The core of a robot servo, 30,000 a year, holds motor, gears and position sensor in line. Origin: output axis and motor mounting plane, gears above. Below hang a motor (16 mm across, 13 across flats, 6 mm boss) at y = −28.3, and on the output axis a potentiometer, 9.6 mm square and 4.5 high, soldered at its +y side; the output gear is later pressed onto its shaft. Above stand 2 mm pins at (−1.5, −12.7), foot at z = 0.8, and (1.9, −23.0), foot at 0, and a 6 mm output journal. Covers 24.4 mm wide, from y = 11.4 to −37.7, close both sides at z = ±10.6 with 1.6 mm pegs and four through screws of 1.7 mm. A 1 mm board lies against the lower cover. At stall a tooth force of about 180 N loads the first pin, shared with the upper cover.

Everything that must line up is located from one deck, 1.3 mm thick, with a gear room above and a motor room below. Both rooms open outward, so a straight-pull mould forms them. PBT with 30% glass keeps the pin seats stiff and in place.

- The pin seats are 2.04 mm wide. The first is 1.8 mm deep in a raised boss; the second goes right through, so that pin stands on the motor's face.
- A collar with its top at z = 4 gives the output journal a 6.12 mm bearing.
- Ribs hold the motor's sides, and two more lie against a flat so that it cannot turn.
- Two hooks reach 1 mm under the potentiometer on the side away from its legs. They back it while the gear is pressed on.
- Walls are 1.2 to 1.5 mm, but thin to 0.7 mm outside the two screws at the motor's end, and meet the deck with a 0.7 mm radius. Posts along the walls take the cover's pegs and the screws, and four ledges seat the board.

CAD program (build123d, mm):

```python
"""Middle case."""

from math import copysign, sqrt
from build123d import *

DRAFT, LEAD_IN = 0.6, 0.3  # degrees on moulded walls, and the chamfer at bores and shaft ends
SHUT_OFF = 3  # degrees on the edges of notches where cavity and core shut on each other
CORNER_R, GATE_ROOM = 0.7, 0.6  # where a wall meets its floor, and the room for a gate's vestige
CATCH_PLAY = 0.15  # gap between the potentiometer and the hooks' ledges
CASE_HALF, CASE_HEAD, CASE_END, CASE_R, CASE_WALL = 12.3, 11.5, -37.8, 4.5, 1.4
SEAM_Z = 10.6
CASE_SCREWS = [(s * x, y) for x, y in ((9, 8), (10.4, -32.9)) for s in (-1, 1)]
CASE_SCREW_D = 1.7
DECK_T = 1.3
PIN_A_FOOT = 0.8
PIN_SEAT = 2.04
MOTOR_D = 16
MOTOR_FLATS = 13
MOTOR_BOSS_D = 6
STAGES = [(0.3, 9, 29), (0.4, 11, 43), (0.6, 9, 27), (0.6, 10, 26), (0.8, 9, 23)]  # module, pinion, wheel: 251:1, or 32:1 without the third and fourth
LAYERS = [(1.5, 2.5), (2.7, 3.7), (3.9, 5.3), (5.5, 8.8), (9, 14.3)]  # faces of each stage's wheel
END_PLAY = 0.1
GEAR_GATES, GATE_SUNK, GATE_GROOVE = [(2.4, 0), (3.3, 0), (3.6, 2.4), (4.6, 2.4)], GATE_ROOM - 2 * END_PLAY, 1.4
CENTRES = [m * (a + b) / 2 for m, a, b in STAGES]
PIN_A_X, PIN_B_X = -1.5, 1.9  # the pins stand staggered, which makes room for large wheels
PIN_A = PIN_A_X, -sqrt(CENTRES[4] ** 2 - PIN_A_X ** 2)
PIN_B = PIN_B_X, PIN_A[1] - sqrt(CENTRES[1] ** 2 - (PIN_B_X - PIN_A_X) ** 2)
MOTOR_Y = PIN_B[1] - sqrt(CENTRES[0] ** 2 - PIN_B_X ** 2)
PEG_D, PEG_L, PEG_BOSS_D = 1.6, 2, 3.4  # two pegs locate each cover
GEAR_COVER_PEGS, REAR_COVER_PEGS = [(10.2, -10.5), (-10.2, -26.5)], [(-10.2, -26.5), (10.2, -26.5)]
SHAFT_D = 6
COLLAR_Z = 4
WHEEL_ROOM_D = 20
POT_W = 9.6
POT_H = 4.5
HOOK_W, HOOK_T, HOOK_REACH, HOOK_Z = 1.5, 1.6, 1, -POT_H - CATCH_PLAY  # two hooks across from its legs back the potentiometer as the output gear is pressed on
SERVO_BOARD_T = 1


def rect(x0, x1, y0, y1, r=0):
    with BuildSketch() as sketch:
        with Locations(((x0 + x1) / 2, (y0 + y1) / 2)):
            RectangleRounded(abs(x1 - x0), abs(y1 - y0), r) if r else Rectangle(abs(x1 - x0), abs(y1 - y0))
    return sketch.sketch


def outline(*corners):
    """A closed outline through (x, y) or (x, y, corner radius)."""
    points = [c[:2] for c in corners]
    area = sum(a[0] * b[1] - a[1] * b[0] for a, b in zip(points, points[1:] + points[:1]))
    with BuildSketch() as sketch:
        Polygon(*(points if area > 0 else points[::-1]), align=None)
        for x, y, r in (c for c in corners if len(c) == 3):
            fillet(sketch.vertices().sort_by_distance((x, y, 0))[0], r)
    return sketch.sketch


def symmetric(*corners):
    """An outline from its right half."""
    return outline(*corners, *((-c[0], *c[1:]) for c in reversed(corners)))


def discs(points, d):
    with BuildSketch() as sketch:
        with Locations(*points):
            Circle(d / 2)
    return sketch.sketch


def prism(sketch, z0, z1, draft=0, on=Plane.XY):
    """The sketch, true to size at z0 above the plane, drawn out to z1 and narrowing by the draft."""
    solids = [Solid.extrude(face, (0, 0, abs(z1 - z0))) for face in sketch.faces()]
    if draft:
        solids = [s.draft([f for f in s.faces() if abs(f.normal_at().Z) < 0.5], Plane.XY, draft) for s in solids]
    return Part() + ([(s if z1 > z0 else s.mirror(Plane.XY)).moved(on.location * Pos(0, 0, z0)) for s in solids])


def pad(sketch, z0, z1, draft=0, on=Plane.XY):
    add(prism(sketch, z0, z1, draft, on).solids())


def pocket(sketch, z0, z1, draft=0, on=Plane.XY):
    add(prism(sketch, z0, z1, draft, on).solids(), mode=Mode.SUBTRACT)


def hollow_out(floor, *hollows):
    """Hollows that have a radius where their walls meet the floor."""
    hollow = Part() + hollows
    add(hollow.fillet(CORNER_R, hollow.edges().filter_by_position(Axis.Z, floor - 0.01, floor + 0.01)).solids(), mode=Mode.SUBTRACT)


def bore(points, d, z0, z1, draft=0):
    """Round holes with a lead-in at their mouth, z0."""
    pocket(discs(points, d), z0, z1, draft)
    pocket(discs(points, d + 2 * LEAD_IN), z0, z0 + copysign(LEAD_IN + 0.1, z1 - z0), 45)


def case_outline(inset=0):
    return symmetric((CASE_HALF - inset, CASE_END + inset, max(2 - inset, 0.8)), (CASE_HALF - inset, CASE_HEAD - inset, CASE_R - inset))


def motor_outline(play=0):
    return Pos(0, MOTOR_Y) * (discs([(0, 0)], MOTOR_D + 2 * play) & rect(-MOTOR_D, MOTOR_D, -MOTOR_FLATS / 2 - play, MOTOR_FLATS / 2 + play))


def hook_outline(side, back=0):
    edge = -POT_W / 2 - 0.05
    return rect(side * (POT_W / 2 - HOOK_W), side * POT_W / 2, edge - back, edge + HOOK_REACH)


def hook_window(side):
    """The opening in the deck through which the cavity forms a hook's ledge."""
    return prism(hook_outline(side), HOOK_Z, DECK_T, -SHUT_OFF)


with BuildPart() as case:
    pad(case_outline(-0.05), -SEAM_Z, SEAM_Z, DRAFT)
    hollow_out(DECK_T, prism(case_outline(CASE_WALL + 0.1), SEAM_Z, DECK_T, DRAFT))  # gear room
    hollow_out(0, prism(case_outline(CASE_WALL), -SEAM_Z, 0, DRAFT))  # motor room
    for z0, z1, pegs in ((DECK_T, SEAM_Z, GEAR_COVER_PEGS), (0, -SEAM_Z, REAR_COVER_PEGS)):
        pad(discs(CASE_SCREWS[:2], 4.2) + discs(pegs, PEG_BOSS_D), z0, z1, DRAFT)
        bore(pegs, PEG_D + 0.06, z1, z1 - copysign(PEG_L + 1, z1))
        for s in (-1, 1):
            pad(outline((s * 11.5, -31), (s * 8.5, -31, 1.5), (s * 8.5, -37), (s * 11.5, -37)), z0, z1, DRAFT)
    pocket(discs([(0, 0)], WHEEL_ROOM_D + 0.2), SEAM_Z, LAYERS[4][0] - 0.4, DRAFT)
    for s in (-1, 1):
        for y in (2, -16.5):  # seats of the board
            pad(rect(s * 9.4, s * 11.5, y - 0.6, y + 0.6), 0, SERVO_BOARD_T - SEAM_Z, DRAFT)
        # ribs hold the motor: one beside it, and one on its flat against turning
        ribs = rect(s * (MOTOR_D / 2 + 0.03), s * 11.5, MOTOR_Y - 0.9, MOTOR_Y + 0.9) + rect(s * 3, s * 4.2, -37, MOTOR_Y - MOTOR_FLATS / 2 - 0.03)
        add(prism(ribs, 0, -8, DRAFT) - prism(motor_outline(0.5), -8, -7.4, 45))
        pad(rect(s * (POT_W / 2 + 0.05), s * (POT_W / 2 + 1.55), -4, 4), 0, -2, 8)
        pad(hook_outline(s, HOOK_T), 0, HOOK_Z - HOOK_T, DRAFT)
        add(hook_window(s), mode=Mode.SUBTRACT)
    add(prism(discs([(0, 0)], 9), DECK_T, COLLAR_Z) - prism(discs([PIN_A], 18.2), LAYERS[0][1], COLLAR_Z))  # collar, cut back for the second gear
    pad(discs([PIN_A], 4.4), DECK_T, LAYERS[1][0] - END_PLAY)
    gate_circle = 2 * GEAR_GATES[0][0]
    pocket(discs([PIN_B], gate_circle + GATE_GROOVE), DECK_T, DECK_T - GATE_SUNK)  # groove for the first gear's gate, round the boss of its pin
    pad(discs([PIN_B], gate_circle - GATE_GROOVE), DECK_T - GATE_SUNK, LAYERS[0][0] - END_PLAY)
    bore([(0, 0)], SHAFT_D + 0.12, COLLAR_Z, 0, DRAFT)
    bore([(0, MOTOR_Y)], MOTOR_BOSS_D + 0.05, 0, DECK_T)
    bore([PIN_A], PIN_SEAT, LAYERS[1][0] - END_PLAY, PIN_A_FOOT)
    bore([PIN_B], PIN_SEAT, LAYERS[0][0] - END_PLAY, 0)  # this pin stands on the motor's face
    for s in (-1, 1):
        pocket(discs(CASE_SCREWS, CASE_SCREW_D + 0.3), s * SEAM_Z, DECK_T / 2, DRAFT)

result = case.part
```
